A ratchet sleeve needs something to catch its teeth while it is pushed home, so that it must turn. Distances are from the sleeve's axis.

The sleeve is 23.9 mm in diameter with 36 right-hand helical teeth, lead 126 mm, 3.5 mm apart along the axis and 0.8 mm deep: a 1.5 mm flat root, a steep flank facing the sleeve's inner end, and a ramp rising over 1.4 mm. Your piece slides square to it in a 9 mm bore that ends near 15.6. Beside the bore runs a round keyway, 3.4 mm wide, centred 5.2 mm from the bore's axis towards the sleeve's outer end.

Above, a cap with a 7.2 mm bore ends at 19. A 6.8 mm spring in it presses with 14 N on your back face, at 21.15. A 5 mm steel stem must be fixed in your piece to pull it clear, with 1.3 mm of travel. The sleeve pushes with up to 950 N. Greased, 60,000 a year.

Slanted teeth, a key and a blind hole in a piece 10 mm long would take many cuts. Metal injection moulding makes them together, and at 60,000 a year the mould is worth having. The steel is 16MnCr5, case-hardened for the teeth.

The end carries slanting grooves 0.85 mm deep, for teeth of 0.8 mm, at the sleeve's own angle, about 30° to its axis. They only mesh if the piece can't turn, so a 3.16 mm round key runs in the keyway.

The body is 8.75 mm in diameter. Its shoulder lies at 17.7, so it meets the cap after 1.3 mm, enough to clear the teeth. Above it a 6.96 mm tail runs in the cap's bore, which guides the back end and takes the spring.

The stem's hole is 4.98 mm wide and 6.5 mm deep, with over 2.5 mm of steel between it and the grooves. It is held within 0.01 mm and finished after hardening, so that the 5 mm stem has 0.01 to 0.03 mm of interference, which is what a press fit of this size takes. A 4.9 mm hole would leave 0.1 mm, and the hardened tail round it, only about 1 mm thick, might split.

CAD program (OpenSCAD, mm):

```openscad
// Pawl. Its tooth tips lie at z = 0, and slant as the sleeve's teeth do.

$fn = 96;

BOSS_END = 28;
SLEEVE_BORE = 24;
KEY_D = 3.4;
KEY_AT = 5.2;
CAP_IN = 9;
SLEEVE_D = SLEEVE_BORE - 0.1;
STARTS = 36;
TOOTH_PITCH = 3.5;
TOOTH_DEPTH = 0.8;
TOOTH_ROOT = 1.5;
RAMP_ANGLE = 60;
TOOTH_RAMP = TOOTH_DEPTH * tan(RAMP_ANGLE);
PAWL_D = 8.75;
PAWL_L = 10;
PAWL_LIFT = 1.3;
PAWL_CHAMFER = 0.4;
STEM_D = 5;
STEM_TIGHT = 0.02;  // press fit, on the diameter; the hole is finished after hardening
STEM_DEPTH = 6.5;
PAWL_TIP = SLEEVE_D / 2 - TOOTH_DEPTH;
CAP_BORE = 7.2;
GASKET_T = 1.5;
CAP_SEAT = BOSS_END + GASKET_T;
CAP_SHANK = CAP_IN + GASKET_T;
PAWL_HEAD = CAP_SEAT - CAP_SHANK - PAWL_LIFT - PAWL_TIP;

deep = TOOTH_DEPTH + 0.05;
slant = STARTS * TOOTH_PITCH / PI / (SLEEVE_D - TOOTH_DEPTH);
r = PAWL_D / 2;
tail = CAP_BORE / 2 - 0.12;
c = PAWL_CHAMFER;
key = KEY_D / 2 - 0.12;
eps = 0.01;

// Round post from z0 to z1, chamfered at its lower end
module post(r, z0, z1) {
    rotate_extrude()
        polygon([[0, z0], [r - c, z0], [r, z0 + c], [r, z1], [0, z1]]);
}

module body() {
    post(r, 0, PAWL_HEAD);
    cylinder(r = tail, h = PAWL_L);  // its tail runs in the cap
}

// Gaps between the teeth, sheared to the slant
module gaps() {
    gap = [
        [TOOTH_ROOT - 0.2 - TOOTH_PITCH, 0],
        [TOOTH_ROOT - 0.2 - TOOTH_PITCH, -eps],
        [0.15, -eps],
        [0.15, deep],
        [TOOTH_ROOT + TOOTH_RAMP - 0.12 - TOOTH_PITCH, deep]
    ];
    multmatrix([
        [1, -slant, 0, 0],
        [0, 1, 0, 0],
        [0, 0, 1, 0],
        [0, 0, 0, 1]
    ])
        for (k = [-3:3])
            translate([k * TOOTH_PITCH, 0, 0])
                rotate([90, 0, 0])
                    linear_extrude(height = 2 * PAWL_D, center = true)
                        polygon(gap);
}

module pawl() {
    difference() {
        union() {
            difference() {
                body();
                gaps();
            }
            translate([-KEY_AT, 0, 0])
                post(key, deep + 0.3, PAWL_HEAD);
        }
        translate([0, 0, PAWL_L - STEM_DEPTH])
            cylinder(d = STEM_D - STEM_TIGHT, h = STEM_DEPTH + eps);
    }
}

pawl();
```
